Origin: where a robot wrist's roll axis (x, forward) crosses its tilt axis (y). This body rolls with the wrist, carries the tilt reducer and houses the gear shafts.

Interfaces, mm:
- Rear ring: face at x = -355, 212 across, bore 168 H7, eighteen M8 on a 194 circle, 6 mm dowel.
- Tilt reducer: face at y = 4, spigot 190 by 8, flange 236, eighteen M8 on a 218 circle.
- Roll-axis shaft: two bearings, 32 outside, between x = -347 and -309.
- Parallel shaft at y = -48: bearings, 55 outside, at x = -347 to -334 and -84 to -71.
- Mitre gears at the front of the parallel shaft are fitted and shimmed from the -y side. A cover there, at y = -119, carries a bearing.
- Two stop buffers, 50 by 25 with M10 studs, meet the tilting housing at ±125.5°. The housing sweeps close past the neck.

Peak torque is 3,000 N m about either axis. The gears run in grease. Weight loads the elbow. 1,500 a year.

The gears need a closed, stiff room and the elbow needs low weight, so the body is a cored A356 sand casting, machined mainly from three sides.

A hollow neck leads from the round rear flange to the 252 mm drum under the tilt reducer. It moves over toward -y on the way, where the parallel shaft runs, and so leaves room for the tilting housing.

The window for the mitre gears opens this tube and weakens it. The wall therefore grows from 11 mm near the rear to 24 mm on the window's side, just behind the opening. The gear room's floor has a 14 mm fillet.

A web inside holds the parallel shaft's front bearing close behind its mitre gear. The post for both buffers spans the neck from wall to wall, so a blow reaches two walls.

A 14 mm spigot on the rear face centres the wrist.

CAD program (CadQuery, mm):

```python
"""Wrist body."""

import math
import cadquery as cq

X, Y, Z = cq.Vector(1, 0, 0), cq.Vector(0, 1, 0), cq.Vector(0, 0, 1)
STOCK = 3  # machining allowance of castings
FACING_CORNER = 9.5
LEAD = 0.8  # lead-in of seats and spigots
PLAY = 0.04
PITCH = {6: 1, 8: 1.25, 10: 1.5}
TAP_DRILL = {6: 5, 8: 6.8, 10: 8.5}
CLEAR = {8: 9}  # ISO 273
HEAD = {8: 13}  # ISO 4762


def at(x, y, z, way=Z, across=None):
    """A place whose z points along way, and whose x lies across."""
    return cq.Plane(cq.Vector(x, y, z), across or (Y if abs(way.x) > 0.99 else X), way)


SIDE = at(0, 0, 0, -Y)  # outlines in x and z; its heights are -y
ALONG = at(0, 0, 0, X)  # outlines in y and z; its heights are x


def polar(radius, angle):
    return radius * math.cos(math.radians(angle)), radius * math.sin(math.radians(angle))


def ring(radius, count, first=0):
    return [polar(radius, first + 360 * k / count) for k in range(count)]


def mirrored(points):
    """An outline from its half above the x axis."""
    return [*points, *[(p[0], -p[1], *p[2:]) for p in reversed(points) if p[1]]]


FOREARM_REACH = 1280
J5_TRAVEL = 125
J4_OUT = 58
J5_SPIGOT_D = 190
LAY_MITRE = (32, 12, 70, 6)
BEARINGS = {6002: (15, 32, 9), 6006: (30, 55, 13)}
MITRE_SHIM = 1
LAY_Y = -48
WRIST_BUFFER = (50, 25, 10)
J4_X = 812
RING_D = 212
RING_X = J4_X + J4_OUT - FOREARM_REACH
RING_LENGTH = 55
RING_ROOM = 168
NECK_SPIGOT, NECK_ROOM, TUBE_SEAT = 14, 156, BEARINGS[6006][1]
WRIST_X = RING_X + RING_LENGTH
NECK_ROWS = [  # along the forearm, near side, far side, half height, corner
    (-340, -85, 82, 83, 80), (-292, -87, 72, 77, 73), (-244, -93, 50, 64, 54), (-196, -104, 24, 54, 36), (-148, -114, 2, 53, 24), (-100, -116, -6, 56, 20)]
NECK_CORE = [  # likewise; the walls thicken toward the side window, which opens the tube
    (-324, -74, 68, 70, 67), (-292, -76, 61, 66, 62), (-244, -82, 39, 53, 43), (-196, -89, 11, 42, 26), (-148, -90, -12, 39, 20), (-100, -88, -18, 39, 20)]
J5_Y = 4
WRIST_DRUM_D = 252
COVER_Y = -119
SIDE_PLAN = [(124, 30, 30), (112, 62, 22), (-10, 69, 300), (-140, 60, 26), (-146, 20, 40)]
SIDE_WINDOW = [(107, 20, 20), (92, 44, 16), (-10, 51, 200), (-124, 41, 38)]
HAND_BACK = 130
HAND_D = 216
HAND_STRIKE, J5_OVERRUN, J5_SQUEEZE = (128, 61, 102), 0.5, 5  # the middle of the pad that meets a J5 buffer; degrees to the buffer, and into it
J5_AT = at(0, J5_Y, 0, Y)
COVER_AT = at(0, COVER_Y, 0, -Y)
J5_OUTLET = at(122, LAY_Y, 0, X)
BEARING_SPACER = (15, 20, 20)  # it parts the two bearings on the front end of J6's shaft
BEARING_SPAN = BEARINGS[6002][2] + BEARING_SPACER[2]
NECK_FLOOR, ROD_SEAT_DEPTH = WRIST_X + 3, 14 + BEARING_SPAN
WEB_X = -LAY_MITRE[2] - MITRE_SHIM
MITRE_ROOM, MITRE_ROOM_FILLET = [*SIDE_WINDOW[:-1], (WEB_X + 4, 46, 16)], 14


def outline(points):
    """A face through corners (x, y) or (x, y, fillet radius)."""
    sketch = cq.Sketch().polygon([p[:2] for p in [*points, points[0]]])
    for x, y, radius in (p for p in points if len(p) == 3):
        sketch = sketch.reset().vertices(cq.selectors.NearestToPointSelector((x, y, 0))).fillet(radius).reset()
    return sketch


def oblong(x0, x1, y0, y1, radius=0):
    return [(x, y, radius) if radius else (x, y) for x, y in ((x0, y0), (x1, y0), (x1, y1), (x0, y1))]


def centred(length, width, radius=0):
    return oblong(-length / 2, length / 2, -width / 2, width / 2, radius)


def pad(points, place, start, end):
    """Extrudes an outline along the z of a place."""
    return cq.Workplane(place).workplane(offset=start).placeSketch(outline(points)).extrude(end - start)


def turned(points, place):
    """Revolves a profile of (radius, z) about the z of place."""
    profile = cq.Plane(place.origin, place.xDir, -place.yDir)
    return cq.Workplane(profile).placeSketch(outline(points)).revolve(360, (0, 0, 0), (0, 1, 0))


def boss(place, d, start, end, spots=((0, 0),)):
    return cq.Workplane(place).workplane(offset=start).pushPoints(list(spots)).circle(d / 2).extrude(end - start)


def seat(place, d, depth, lead=LEAD):
    """A machined bore that runs down from a face."""
    return turned([(0, 0), (0, -depth), (d / 2, -depth), (d / 2, -lead), (d / 2 + lead, 0)], place)


def blind(place, spots, d, depth, core, deep):
    """Like holes that run down from a face, each with the end of its pilot drill below it."""
    tool = turned([(0, 0), (0, -deep - 0.3 * core), (core / 2, -deep), (core / 2, -depth), (d / 2, -depth), (d / 2, 0)], at(0, 0, 0)).val()
    return cq.Workplane(place).pushPoints(list(spots)).eachpoint(lambda loc: tool.moved(loc), True)


def tapped(place, spots, size, depth):
    return blind(place, spots, size, depth, TAP_DRILL[size], depth + 2 * PITCH[size])


def reamed(place, spots, d, depth):
    return blind(place, spots, d, depth, round(d - 0.17, 1), depth + 1.5)


def neck(rows):
    sections = [
        outline(oblong(near, far, -half, half, corner)).faces().val().outerWire().moved(ALONG.location * cq.Location((0, 0, x)))
        for x, near, far, half, corner in rows]
    return cq.Workplane(obj=cq.Solid.makeLoft(sections))


def hand_sweep(body, room):
    """Takes away where the tilting housing's back comes when it is 5 degrees, or 11 mm, into a buffer."""
    back = turned([(0, HAND_BACK - room), (89 + room / 2, HAND_BACK - room), (HAND_D / 2 + room, 146 - room / 2, 3 + room), (HAND_D / 2 + room, 190), (0, 190)], ALONG)
    for side in (1, -1):
        body = body.cut(back.rotate((0, 0, 0), (0, 1, 0), side * (J5_TRAVEL + J5_OVERRUN + J5_SQUEEZE)))
    return body


# The casting
half = WRIST_BUFFER[0] / 2 + 2
frame = cq.Location((0, 0, 0), (0, 1, 0), -J5_TRAVEL - J5_OVERRUN)
toe, heel = [
    (frame * cq.Location((HAND_STRIKE[0] + x, HAND_STRIKE[1], HAND_STRIKE[2] + WRIST_BUFFER[1]))).toTuple()[0]
    for x in (-half, half)]
post = pad(  # the post of J5's buffers spans the neck from wall to wall
    mirrored([(toe[0], toe[2], 4), (heel[0], heel[2], 4), (heel[0] - 84, 18, 12)]), SIDE, -HAND_STRIKE[1] - half, 20).edges(">Y").fillet(2)
wrist = hand_sweep(neck(NECK_ROWS).union(post), 1)

rear, spigot = WRIST_X - STOCK, WRIST_X - STOCK - NECK_SPIGOT
flange = turned(
    [(0, rear), (NECK_ROOM / 2 - STOCK, rear), (NECK_ROOM / 2 - STOCK, spigot), (RING_ROOM / 2 + STOCK, spigot), (RING_ROOM / 2 + STOCK, rear),
     (RING_D / 2, rear), (RING_D / 2, WRIST_X + 22, 3), (0, WRIST_X + 22)], ALONG)
side_case = pad(mirrored(SIDE_PLAN), SIDE, 6, STOCK - COVER_Y).edges(">Y").fillet(14)
drum = turned([(0, STOCK), (WRIST_DRUM_D / 2, STOCK, 2), (WRIST_DRUM_D / 2, -14, 6), (72, -52, 50), (58, -92), (0, -92)], J5_AT)
wrist = wrist.union(flange).union(side_case).union(drum).cut(boss(J5_OUTLET, 24, 0, 8))

mitre_room = pad(mirrored(MITRE_ROOM), SIDE, 19, 140).edges(">Y").fillet(MITRE_ROOM_FILLET)
wrist = (
    wrist
    .cut(hand_sweep(neck(NECK_CORE), 14))
    .cut(pad(mirrored(SIDE_WINDOW), SIDE, 60, 140))
    .cut(mitre_room)
    .cut(turned([(0, 10), (92, 10), (92, -10), (86, -24, 8), (48, -48), (0, -48)], J5_AT))
)

web = pad([(-12, -56), (-12, 56), (-60, 56), (-86, 20, 16), (-86, -20, 16), (-60, -56)], ALONG, WEB_X - 20, WEB_X + 4)  # the lay tube's bearing web
core, relief = TUBE_SEAT / 2 - STOCK, TUBE_SEAT / 2 + 1
lay_room = turned(
    [(0, rear), (core, rear), (core, -332), (relief, -328), (relief, WEB_X - 19), (core, WEB_X - 11), (core, WEB_X + 8), (0, WEB_X + 8)],
    at(0, LAY_Y, 0, X))
wrist = (
    wrist
    .union(web)
    .union(boss(ALONG, 46, WRIST_X + 22, NECK_FLOOR + ROD_SEAT_DEPTH + 5))
    .cut(boss(ALONG, 18, rear, NECK_FLOOR + ROD_SEAT_DEPTH + 5))
    .cut(lay_room)
)

# Machined faces
SPIGOT_AT = at(WRIST_X - NECK_SPIGOT, 0, 0, -X)
wrist = (
    wrist
    .cut(boss(J5_AT, WRIST_DRUM_D + 6, 0, STOCK + 2))
    .cut(pad(centred(282, 150, FACING_CORNER), at(-11, COVER_Y, 0, -Y), 0, STOCK + 2))
    .cut(boss(SPIGOT_AT, RING_ROOM + 16, 0, STOCK + 2))
    .cut(turned(oblong((RING_ROOM - PLAY) / 2, (RING_D + 8) / 2, 0, NECK_SPIGOT + 1), at(WRIST_X, 0, 0, -X)))
)

# Seats
wrist = (
    wrist
    .cut(seat(J5_AT, J5_SPIGOT_D, 9))
    .cut(boss(SPIGOT_AT, NECK_ROOM, -(NECK_FLOOR - WRIST_X + NECK_SPIGOT), 0))
    .cut(seat(at(NECK_FLOOR, 0, 0, -X), 32, ROD_SEAT_DEPTH))
    .cut(seat(at(NECK_FLOOR, LAY_Y, 0, -X), TUBE_SEAT, 26, 0.5))
    .cut(boss(at(WEB_X - 20, LAY_Y, 0, -X), TUBE_SEAT, -20, 0))  # a cast funnel leads into it
)

# Holes
for side in (-1, 1):
    foot = at(HAND_STRIKE[0], HAND_STRIKE[1], side * (HAND_STRIKE[2] + WRIST_BUFFER[1]), Z * -side, Y)
    buffer_hole = tapped(foot, [(0, 0)], WRIST_BUFFER[2], 18)
    wrist = wrist.cut(buffer_hole.rotate((0, 0, 0), (0, 1, 0), -side * (J5_TRAVEL + J5_OVERRUN)))

NECK_AT, NECK_BOLTS, NECK_GRIP = at(WRIST_X, 0, 0, X), ring(97, 18, 10), 20
J5_CASE = ring(109, 18, 10)
J5_THROUGH, J5_BLIND = ([(x, y) for x, y in J5_CASE if (abs(y) > 66 or x < -100) == open_end] for open_end in (True, False))
COVER_BOLTS = mirrored([(102, 51), (-10, 60), (-124, 51)])
COVER_DOWELS = [(50, 57), (-70, -56)]
wrist = (
    wrist
    .cut(boss(at(NECK_FLOOR + ROD_SEAT_DEPTH, 0, 0, -X), 24, -7, 0))
    .cut(boss(J5_OUTLET, 12, -16, 0))
    .cut(boss(NECK_AT, HEAD[8] + 1, NECK_GRIP, NECK_GRIP + STOCK + 1, NECK_BOLTS))
    .cut(boss(NECK_AT, CLEAR[8], -1, NECK_GRIP, NECK_BOLTS))
    .cut(reamed(at(WRIST_X, 0, 0, -X), [(97, 0)], 6.03, 13))
    .cut(boss(J5_AT, 8, -34, 0, J5_THROUGH))
    .cut(tapped(J5_AT, J5_BLIND, 8, 17))
    .cut(tapped(COVER_AT, COVER_BOLTS, 6, 15))
    .cut(reamed(COVER_AT, COVER_DOWELS, 6, 6))
)

wrist = wrist.faces("<X").edges(cq.selectors.RadiusNthSelector(-1)).chamfer(LEAD)

result = wrist
```
